- Connects a spray boom's centre beam to one of two upright posts.
- Datum: the beam's axis, at the post's position along it.
- Beam: 50 mm square stainless tube with 4 mm corner radii, set on edge, so that its corners point up, down, forward and back.
- The post's socket is a 40 mm square tube, upright, centred 20 mm behind the axis. It is welded to this part.
- It must slide along the beam for alignment, then hold without play.
- Load: 385 N hanging from the post, and up to 320 N along the travel.
- Only hand tools on site; access is from above.
- Constant drips of water and feed. 300 a year.

A larger square tube round the beam holds it on all sides and can't turn. 55 × 55 × 2 mm has a 51 mm opening, 0.5 mm a side at nominal size. That doesn't cover tube tolerances: with 0.5 mm on each outside size and 10% on the wall, the opening can be 54.5 − 2 × 2.2 = 50.1 mm and the beam 50.5 mm, and the saddle's inner weld seam takes more. So the seam must be ground flush, and each saddle tried on its beam before and after the socket is welded on. One that binds is changed. Sawn to 130 mm, it needs no forming.

The weight lays the beam into the two lower walls. To take out the rest of the play, an M8 bolt presses down on the beam's top corner, through a 9 mm hole in the saddle's own top corner. It turns in a stainless M8 weld nut, which is welded on over that hole, and a thin nut locks it. The hole lies 52 mm along from the post's middle, 32 mm clear of the socket's face, so a spanner fits. It is still 13 mm from the saddle's end.

The socket is welded on the rear upper face, at the middle of the length. 304 matches beam and socket, and stands up to the feed. The corner hole is drilled with the tube lying in a vee jig.

CAD program (OpenSCAD, mm):

```openscad
// Saddle.

$fn = 96;

WALL = 2;  // square tubes
CORNER = 4;
SADDLE = 55;
SADDLE_LENGTH = 130;
SADDLE_BOLT_X = -52;
CLEAR_8 = 9;  // clearance hole

module rounded_square(width, height, corner) {
    offset(r = corner)
        square([width - 2 * corner, height - 2 * corner], center = true);
}

// Rectangular hollow section along z, from 0.
module box_tube(width, height, length, wall = WALL, corner = CORNER) {
    linear_extrude(length)
        difference() {
            rounded_square(width, height, corner);
            rounded_square(width - 2 * wall, height - 2 * wall, corner - wall);
        }
}

// Slides on the beam; its set bolt comes through the top corner.
//
// Drawn about its own axis, which lies 0.7 above the beam's. z runs along the beam from the saddle's end,
// with the post's middle at half the length; up is toward +x +y, and the rear upper face is the one at +x.
module saddle() {
    difference() {
        box_tube(SADDLE, SADDLE, SADDLE_LENGTH);
        translate([0, 0, SADDLE_LENGTH / 2 + SADDLE_BOLT_X])
            rotate([0, 90, 45])
                cylinder(d = CLEAR_8, h = SADDLE * sqrt(2));
    }
}

saddle();
```
